The servo motor that drives our press brake's back gauge needs a mounting plate. Datum: the motor's axis, which points forward at the bed. The motor has an 80 mm square flange, 8 thick, with a 70 mm spigot 3 high and four 6.6 mm holes on a 90 circle, at 45 degrees. Its flange's face is 49 behind the bed's rear face, and the pulley runs between them, 23 in front of the flange. Spacer sleeves, 20 in diameter, will bridge the gap; the bed can be tapped to suit. The belt leads 600 sideways and 180 up. To tension it, the pulleys' distance must change by 3 mm either way. Another belt passes as low as 93 above the axis, in the plate's plane. The motor's peak of 7.2 N m on a 19 mm radius pulls the belt with 380 N. Dust and scale. 300 a year.

The plate centres the motor and lets it slide to tension the belt. A 70 mm bore takes the spigot, so the screws needn't locate anything.

The motor is screwed on from behind into four M6 threads in the plate. At 7.94 mm thickness each has about eight turns; a 5 mm plate would have five, less than one diameter. The 380 N pull is small for either.

Four slots at 45 aside and 70 up or down take the M8 screws through the spacers. Above and below the 80 mm flange, their heads can be reached from behind with the motor in place. The slots lie level and give 5 mm either way. As the belt rises at 17 degrees, the distance between the pulleys changes by 4.8, where 3 are asked.

The outline is 120 x 170. Its top, 85 above the axis, stays 8 mm under the other belt. S235 plate is milled and painted.

The model, in build123d:

```python
"""Servo plate."""

import math
from build123d import *

X, Y, Z = Vector(1, 0, 0), Vector(0, 1, 0), Vector(0, 0, 1)
ORIGIN = (0, 0, 0)
SIDES = (-1, 1)
SERVO_PLATE_T = 7.94
SERVO_SPACERS = [(a * 45, b * 70) for a in SIDES for b in SIDES]
SERVO_BOLTS = 90  # bolt circle, four holes at 45 degrees
SERVO_N = 70  # spigot diameter h7


def at(point, z=Z, x=None):
    """A place whose own z, and x if given, point these ways."""
    z = Vector(z)
    return Location(Plane(origin=point, x_dir=(X if abs(z.X) < 0.9 else Y) if x is None else x, z_dir=z))


def polar(radius, angle):
    return radius * math.cos(math.radians(angle)), radius * math.sin(math.radians(angle))


def outline(points):
    """A face from corners (u, v) or (u, v, radius)."""
    with BuildSketch() as sketch:
        Polygon(*[p[:2] for p in points], align=None)
        for u, v, radius in (p for p in points if len(p) > 2):
            fillet(sketch.vertices().sort_by_distance((u, v, 0))[0], radius)
    return sketch.face()


def rectangle(us, vs, radius=0):
    return outline([(u, v, radius) if radius else (u, v) for u, v in ((us[0], vs[0]), (us[1], vs[0]), (us[1], vs[1]), (us[0], vs[1]))])


def oblong(length, width, centre=(0, 0), angle=0):
    with BuildSketch() as sketch:
        with Locations(centre):
            SlotOverall(length, width, rotation=angle)
    return sketch.face()


def along_z(face, z0, z1, mode=Mode.ADD):
    extrude(Plane.XY.offset(z0) * face, z1 - z0, dir=Z, mode=mode)


def span(size):
    return -size / 2, size / 2


def boss(points, way, d, length, mode=Mode.ADD):
    with Locations(*[at(p, way) for p in points]):
        Cylinder(d / 2, length, align=(Align.CENTER, Align.CENTER, Align.MIN), mode=mode)


def drill(points, way, d, depth):
    boss(points, way, d, depth, Mode.SUBTRACT)


with BuildPart() as plate:
    along_z(rectangle(span(120), span(170), 8), 0, SERVO_PLATE_T)
    drill([ORIGIN], Z, SERVO_N, SERVO_PLATE_T)  # servo 80 input
    drill([(*polar(SERVO_BOLTS / 2, a), 0) for a in range(45, 360, 90)], Z, 6, SERVO_PLATE_T)
    for centre in SERVO_SPACERS:  # slots to tension the belt
        along_z(oblong(18, 10, centre), 0, SERVO_PLATE_T, Mode.SUBTRACT)

result = plate.part
```
